Close the back of a camera head. The head's cast rim is 182 × 210 mm with R22 corners. On it lies a plate, 175 × 203 mm with R18.5 corners, whose rear face stands 4 mm behind the rim. Take that face and the head's centre as the datum.

The plate has M4 threads at ±64 across and ±93 up. Cables loop out of a window in it and stand up to 11.5 mm off its face. Behind the head there is free space. The cover carries no load apart from hands, but it shows, so it should continue the head's outline and hide its screws well. Technicians take it off now and then. The rooms are dusty. 50 a year.

This is a shallow, rounded shell with four screw posts. At 50 a year a mould wouldn't pay, so it is printed in PA12 powder and painted.

The outside repeats the rim, 182 × 210 mm with R22 corners, and its rear edge is rounded to 12 mm. Walls of 3 mm leave 0.5 mm round the plate, which guides the cover on; the screws, with 0.25 mm round them in their 4.5 mm holes, then centre it. Inside it is 13 mm deep from the plate's face, so the cables keep 1.5 mm.

Four 13 mm posts stand on the plate and fix the depth. The shell itself stops 1 mm short of the rim. The screws thus pull on the posts, not on the painted edges. A seam of 0.3 mm would be no more than the usual tolerance of such a print, so the edges could still touch in places, and elsewhere the open seam would let dust in, which the plate's window leads on into the head. So a soft self-adhesive foam strip, 3 mm wide and 2 mm thick, goes all round the shell's edge after painting. The posts let it be squeezed to half, and where the print is 0.3 mm out, the strip still fills the seam. It stays on the cover when that comes off. Each post has an 8 mm well, 12 mm deep, so that the screw's head disappears and clamps only 4 mm of nylon.

The part in CadQuery (millimetres):

```python
"""Head cover. X runs across, Z up and +Y to the rear; the head's centre is at x = 0, z = 214, the rim at y = 58 and the plate's rear face at y = 62."""

import cadquery as cq

CLEAR = {2: 2.4, 3: 3.4, 4: 4.5, 5: 5.5, 6: 6.6, 8: 9}
HEAD_GEAR = (1, 60, 10)
WORM_Q = 12
HEAD_A = HEAD_GEAR[0] * (HEAD_GEAR[1] + WORM_Q) / 2
BOX_H = 44
HEAD_W = 182
HEAD_H = 210
HEAD_Z = 214
HEAD_R = 22
HEAD_BACK = HEAD_A + BOX_H / 2
PLATE_T, BACK_DEPTH, BACK_WALL, BACK_SEAM = 4, 20, 3, 1  # the seam holds a foam strip, 3 wide and 2 thick, squeezed to half
BACK_SCREWS = [(z, x) for x in (64, -64) for z in (93, -93)]


def rear(y):
    """A workplane at y that looks to the rear, centred on the head; its own x runs up and its y across."""
    return cq.Workplane("ZX", origin=(0, y, HEAD_Z))


def shell(inset):
    return (
        rear(HEAD_BACK + BACK_SEAM)
        .rect(HEAD_H - 2 * inset, HEAD_W - 2 * inset)
        .extrude(BACK_DEPTH - BACK_SEAM - inset)
        .edges("|Y")
        .fillet(HEAD_R - inset)
        .faces(">Y")
        .edges()
        .fillet(12 - inset)
    )


bosses = rear(HEAD_BACK + PLATE_T).pushPoints(BACK_SCREWS).circle(13 / 2).extrude(BACK_DEPTH - PLATE_T - 2)

result = (
    shell(0)
    .cut(shell(BACK_WALL))
    .union(bosses)
    .copyWorkplane(rear(HEAD_BACK + BACK_DEPTH))
    .pushPoints(BACK_SCREWS)
    .cboreHole(CLEAR[4], 8, BACK_DEPTH - PLATE_T - 4, BACK_DEPTH)
)
```
